The plate by which a steered wheel head hangs from its swivel. Origin on the swivel axis, x forward, y left.
- Above: a round flange of 164 mm with an 82 mm pilot, 5 mm deep. It has six M8 threads on 68 mm radius at 0, 45, 135, 180, 225 and 315°. Ten screw heads, 8.5 mm across and 5 mm high, stand down from it on 48.5 mm radius.
- Below: two upright plates, 8 mm thick, inner faces at y ±72, from x −125 to 90; a cross plate at x −125; a sensor bracket, y ±55, from x 84 forward.
- A driver box of 1.1 kg hangs on the right from two M6 screws at x ±45, y −165. Its mounting face is 130 mm long and reaches y −174.
- Wheel load 2,200 N; pull up to 1,800 N at the floor, 420 mm below.
- Cables and a hose pass through the middle.
- Splashes. 300 a year.

All the interfaces lie in one plane, so this is a flat plate: 10 mm S235, laser-cut, welded to the parts below and powder-coated.

The middle hole is 82.4 mm and centres the plate on the pilot. Ten 9.5 mm holes swallow the screw heads, which are 5 mm high in a 10 mm plate, so the flange lies flat. Six 9 mm holes take the M8 screws.

The pull makes 1,800 × 0.43 = 774 N m at the flange. Shared over the six screws by their distance, the farthest gets about 2.8 kN, well within an M8. The flange reaches out over the upright plates at the sides, so the load passes almost straight down.

The body runs from x −125 to 108 and y ±88, which leaves 8 mm outside the uprights for the weld. A tab 130 mm wide runs out to y −176 and covers the box's mounting face. Its two M6 threads use the full 10 mm. All corners have a 12 mm radius.

The part in build123d (millimetres):

```python
"""Carrier top."""

import math
from build123d import *

def sin(a):
    return math.sin(math.radians(a))


def cos(a):
    return math.cos(math.radians(a))


def polar(r, a, about=(0, 0)):
    return about[0] + r * cos(a), about[1] + r * sin(a)


def ring(r, count, start=0, about=(0, 0)):
    return [polar(r, start + 360 * k / count, about) for k in range(count)]


def outline(points):
    """A sketch through the points; a third number rounds that corner."""
    with BuildSketch() as sketch:
        turn = sum(a[0] * b[1] - a[1] * b[0] for a, b in zip(points, [*points[1:], points[0]]))
        Polygon(*[p[:2] for p in (points if turn > 0 else points[::-1])], align=None)
        for p in points:
            if len(p) > 2:
                fillet(sketch.vertices().sort_by_distance((p[0], p[1], 0))[0], p[2])
    return sketch.sketch


RING_INNER = ring(48.5, 10)
SPINDLE_PILOT = 82
HEAD_SCREWS = [polar(68, a) for a in (0, 45, 135, 180, 225, 315)]
CARRIER_X = (-125, 90)
SLAB_T = 10
JUNCTION_AT, JUNCTION_SIZE, JUNCTION_EAR = (0, -132), (130, 48, 80), 18  # hangs under a tab of the carrier's top, on the right
JUNCTION_SCREWS = [(x, -33) for x in (-45, 45)]


def shifted(points, about):
    return [(x + about[0], y + about[1]) for x, y in points]


def pierce(points, d):
    """Holes in the sketch that is being drawn."""
    with Locations(*points):
        Circle(d / 2, mode=Mode.SUBTRACT)


u, v = JUNCTION_SIZE[0] / 2, JUNCTION_AT[1] - JUNCTION_SIZE[1] / 2 - JUNCTION_EAR - 2
with BuildPart() as top:
    with BuildSketch():
        add(outline([(x, y, 12) for x, y in ((CARRIER_X[0], -88), (-u, -88), (-u, v), (u, v), (u, -88), (108, -88), (108, 88), (CARRIER_X[0], 88))]))
        pierce(shifted(JUNCTION_SCREWS, JUNCTION_AT), 6)
        pierce([(0, 0)], SPINDLE_PILOT + 0.4)
        pierce(RING_INNER, 9.5)
        pierce(HEAD_SCREWS, 9)
    extrude(amount=SLAB_T)

result = top.part
```
